A towed trimaran has a slim side hull to port and to starboard, 600 a year in all. Each steadies the boat and carries a swinging fin under its stern. The datum is the middle of the four frame screws, on the deck.
- Frame: M6 threads 104 mm apart across and 262 along, on one level.
- Fin bracket: 50 wide, 70 long, on four M6 threads 36 across and 54 along, centred 427 aft and facing down 72 below the deck.
- Fin pivot 30 below that face. Stowed, the blade reaches 170 forward and 24 above the pivot, with its outer face 8.5 off centre to either side. It swings down and aft.
- Pivot bolt and nut reach 23 off centre.
- One M6 thread in each side, 427 aft and 73 down.
- A 12 mm hole for a breather in the deck.
- Worst load 1,000 N along the hull. Stones, sun, fresh water.
- Inserts: waisted hexagonal brass, 14 across flats, 18 long.

One symmetrical shape serves both sides, because the slot has room for a blade on either side of the middle. So one rotomould makes all 600. HDPE at 3.2 mm takes knocks and needs no joint.

The fin's room is formed by the mould itself. A slot 28 mm wide starts 185 mm ahead of the pivot, which leaves 15 mm before the blade's tip and 5.5 beside it. Further aft it widens to 60 mm for the bracket. Both are open below and aft and widen downward by 1 degree, so the lower mould half draws straight out. A pivot pin through the hull would have locked it in.

All ten M6 inserts are moulded in blind: four in the flat deck, four in the recess roof, one in each side. The skin fills their grooves. Only the vent is drilled, on the flat deck midway between the frame's screws.

The part in build123d (millimetres):

```python
"""Outrigger. x runs across, y aft and z up; the datum, amid the four frame screws on the deck, lies at (0, 113, 160)."""

import functools
import math
from build123d import *

BASE = (Align.CENTER, Align.CENTER, Align.MIN)
TOP = (Align.CENTER, Align.CENTER, Align.MAX)
DECK = 160  # the level on which the frame stands
WALL = 3.2  # skin of all three hulls
EDGE_R = 7
STEP_R = 10
WELL_Y = 113
FLOAT_PLAN = [(20, 602), (44, 600), (66, 596), (67, 568), (69, 470), (70, 280), (70, 30), (65, -200), (57, -400), (46, -495), (21, -535)]
FLOAT_LINES = [(36, -340, 555, 12, 38), (47, -414, 587, 26, 60), (68, -464, 598, 47, 67), (100, -505, 601, 64, 70), (170, -548, 604, 71, 72)]
FLOAT_FOREDECK, FLOAT_AFTERDECK, FLOAT_CAMBER = ((-570, 134), (0, 143)), ((200, 151), (620, 115)), 300
FLOAT_PLATFORM, FLOAT_RAMP = (-104, 322), 42
VENT_HOLE = 12
SIDE_INSERT = (67, 540, 87)  # a blind M6 thread in each side of the stern
PIVOT_Y = 540
SLOT_W, SLOT_Y, RECESS_W, RECESS_Y, SLOT_ROOF, SLOT_R = 28, 355, 60, 494, 88, 4
BRACKET_SCREWS = (36, 54)
BAR_PITCH = 262
FRONT_Y, REAR_Y = WELL_Y - BAR_PITCH / 2, WELL_Y + BAR_PITCH / 2
FLOAT_SCREW_X = 52
FRAME_INSERT = (6, 14, 18, 13, 9.5)
INSERT_HEAD = 3
INSERT_GROOVE = 4


def ring_of(plan, z, bow, stern, fore, aft):
    """The control points of one waterline, all round from the middle of the transom."""
    wide, last, first = max(x for x, y in plan), plan[0][1], plan[-1][1]
    shares = [(x / wide, (y - first) / (last - first)) for x, y in plan]
    side = [Vector(u * (fore + v * (aft - fore)), bow + v * (stern - bow), z) for u, v in shares]
    return [Vector(0, stern, z), *side, *[Vector(-p.X, p.Y, z) for p in side[::-1]], Vector(0, stern, z)]


def inside_of(rings, wall):
    """The same waterlines, one wall further in."""
    inner = []
    for k, ring in enumerate(rings):
        loop, moves = [ring[-2], *ring, ring[1]], []
        for i, (below, above) in enumerate(zip(rings[max(k - 1, 0)], rings[min(k + 1, len(rings) - 1)])):
            along = (loop[i + 1] - loop[i]).normalized() + (loop[i + 2] - loop[i + 1]).normalized()
            inward = Vector(along.Y, -along.X, 0).normalized()
            moves.append((inward * 2 / along.length, math.atan2((above - below).Z, (below - above).dot(inward))))
        lift = wall if k == 0 else wall * math.cos(moves[len(ring) // 4][1]) if k < len(rings) - 2 else 0
        inner.append([p + way * (wall - lift * math.cos(slope)) / math.sin(slope) + Vector(0, 0, lift) for p, (way, slope) in zip(ring, moves)])
    return inner


def sides(plan, lines, wall):
    """Bottom and sides of a hull: a round bilge up to the knuckle, a straight strake above it."""
    rings = [ring_of(plan, *line) for line in lines]
    spans = len(rings[0]) - 3
    knots = [0] * 3 + list(range(spans + 1)) + [spans] * 3
    levels = [Face(Wire([Edge.make_bspline(ring, knots, 3)])) for ring in (inside_of(rings, wall) if wall else rings)]
    with BuildPart() as hull:
        loft(levels[:-1])
        loft(levels[-2:], ruled=True)
    return hull.part


def cambered(crown, radius, half, wall):
    """A deck of even camber under a straight crown, and all that lies below it."""
    start, end = (Vector(0, y, z - wall) for y, z in crown)
    drop = radius - wall - math.sqrt((radius - wall) ** 2 - half**2)
    with BuildPart() as deck:
        with BuildSketch(Plane(start, x_dir=(-1, 0, 0), z_dir=end - start)):
            with BuildLine():
                ThreePointArc((-half, -drop), (0, 0), (half, -drop))
                Polyline((half, -drop), (half, -300), (-half, -300), (-half, -drop))
            make_face()
        extrude(amount=(end - start).length)
    return deck.part


def platform(fore, aft, level, ramp, half, wall):
    """A flat deck with a ramp at each end."""
    back, run = wall * math.tan(math.radians(ramp / 2)), 60 / math.tan(math.radians(ramp))
    fore, aft, top = fore + back, aft - back, level - wall
    with BuildPart() as deck:
        with BuildSketch(Plane.YZ):
            Polygon((fore, top), (fore - run, top - 60), (fore - run, -150), (aft + run, -150), (aft + run, top - 60), (aft, top), align=None)
        extrude(amount=half, both=True)
    return deck.part


def ramp_edges(part, ramp, end):
    """The foot (end 0) or the head (end -1) of every ramp of that slope."""
    ramps = part.faces().filter_by(GeomType.PLANE).filter_by(lambda f: abs(f.normal_at().Z - math.cos(math.radians(ramp))) < 0.01)
    return [f.edges().filter_by(lambda e: e.bounding_box().size.X > 100).sort_by(Axis.Z)[end] for f in ramps]


def sheer_of(part, knuckle):
    """The edge between the upper strake and the decks."""
    strake = part.faces().filter_by(lambda f: abs(f.bounding_box().min.Z - knuckle) < 0.1).sort_by(SortBy.AREA)[-1]
    return strake.edges().filter_by(lambda e: e.bounding_box().min.Z > knuckle + 1)


def anchor(insert):
    """What the hull's skin closes round, below z = 0: a round head, a groove against pull and a hexagon against turning."""
    thread, flats, length, depth, waist = insert
    with BuildPart() as body:
        Cylinder(flats / 2, INSERT_HEAD, align=TOP)
        Cylinder(waist / 2, length, align=TOP)
        with BuildSketch(Plane.XY.offset(-length)):
            RegularPolygon(flats / 2, 6, major_radius=False)
        extrude(amount=length - INSERT_HEAD - INSERT_GROOVE)
    return body.part


def boss(insert):
    """The skin that grows over an insert and fills its groove."""
    thread, flats, length, depth, waist = insert
    neck, middle = flats / 2 + WALL - 0.1, INSERT_HEAD + INSERT_GROOVE / 2
    with BuildPart() as skin:
        with BuildSketch() as section:
            RegularPolygon(flats / 2 + WALL + 0.1, 6, major_radius=False)
            fillet(section.vertices(), WALL + 1.6)
        extrude(amount=-length - WALL)
        fillet(skin.edges().group_by(Axis.Z)[0], WALL + 0.8)
        with Locations((0, 0, -middle)):  # narrowest over the groove, and flared into the wall
            Cone(neck + length / 2, neck, length, align=TOP, mode=Mode.INTERSECT)
            Cone(neck, neck + 3.2, middle, align=BASE)
    return skin.part


BAR_SEATS = [Pos(s * FLOAT_SCREW_X, y, DECK) * Rot(0, 0, 30) for y in (FRONT_Y, REAR_Y) for s in (-1, 1)]
BRACKET_SEATS = [Pos(0, PIVOT_Y, SLOT_ROOF) * p * Rot(180, 0, 30) for p in GridLocations(*BRACKET_SCREWS, 2, 2)]
SIDE_SEATS = [Pos(s * SIDE_INSERT[0], *SIDE_INSERT[1:]) * Rot(0, s * 90, 30) for s in (-1, 1)]
FLOAT_SEATS = [(seat, FRAME_INSERT) for seat in BAR_SEATS + BRACKET_SEATS + SIDE_SEATS]


@functools.cache
def float_decks(wall):
    with BuildPart() as decks:
        add(cambered(FLOAT_FOREDECK, FLOAT_CAMBER, 90, wall))
        add(cambered(FLOAT_AFTERDECK, FLOAT_CAMBER, 90, wall))
        add(platform(*FLOAT_PLATFORM, DECK, FLOAT_RAMP, 90, wall))
        fillet(ramp_edges(decks.part, FLOAT_RAMP, 0), STEP_R + wall)
        fillet(ramp_edges(decks.part, FLOAT_RAMP, -1), STEP_R - wall)
    return decks.part


def fin_slot(wide, fore, wall):
    """A blade of the mould that leaves a slot under the stern, open below and aft"""
    with BuildPart() as slot:
        with BuildSketch(Plane.XY.offset(SLOT_ROOF + wall)):
            with Locations((0, fore - wall)):
                RectangleRounded(wide + 2 * wall, 300, SLOT_R + 2 + wall, align=(Align.CENTER, Align.MIN))
        extrude(amount=-80, taper=-1)
        fillet(slot.edges().group_by(Axis.Z)[-1], SLOT_R + wall)
    return slot.part


@functools.cache
def float_form(wall):
    """An outrigger's outside (wall 0), or the room in it."""
    with BuildPart() as form:
        add(sides(FLOAT_PLAN, FLOAT_LINES, wall))
        add(float_decks(wall), mode=Mode.INTERSECT)
        fillet(sheer_of(form.part, FLOAT_LINES[-2][0]), EDGE_R - wall)
        add(fin_slot(SLOT_W, SLOT_Y, wall), mode=Mode.SUBTRACT)
        add(fin_slot(RECESS_W, RECESS_Y, wall), mode=Mode.SUBTRACT)
    return form.part


def moulding(form, seats):
    """A hull as it leaves the mould, less its inserts."""
    with BuildPart() as room:
        add(form(WALL))
        add([seat * boss(insert) for seat, insert in seats], mode=Mode.SUBTRACT)
    with BuildPart() as skin:
        add(form(0))
        add(room.part, mode=Mode.SUBTRACT)
        add([seat * anchor(insert) for seat, insert in seats], mode=Mode.SUBTRACT)
    return skin.part


with BuildPart() as hull:
    add(moulding(float_form, FLOAT_SEATS))
    with Locations((0, WELL_Y, DECK)):
        Cylinder(VENT_HOLE / 2, 4 * WALL, mode=Mode.SUBTRACT)

result = hull.part
```
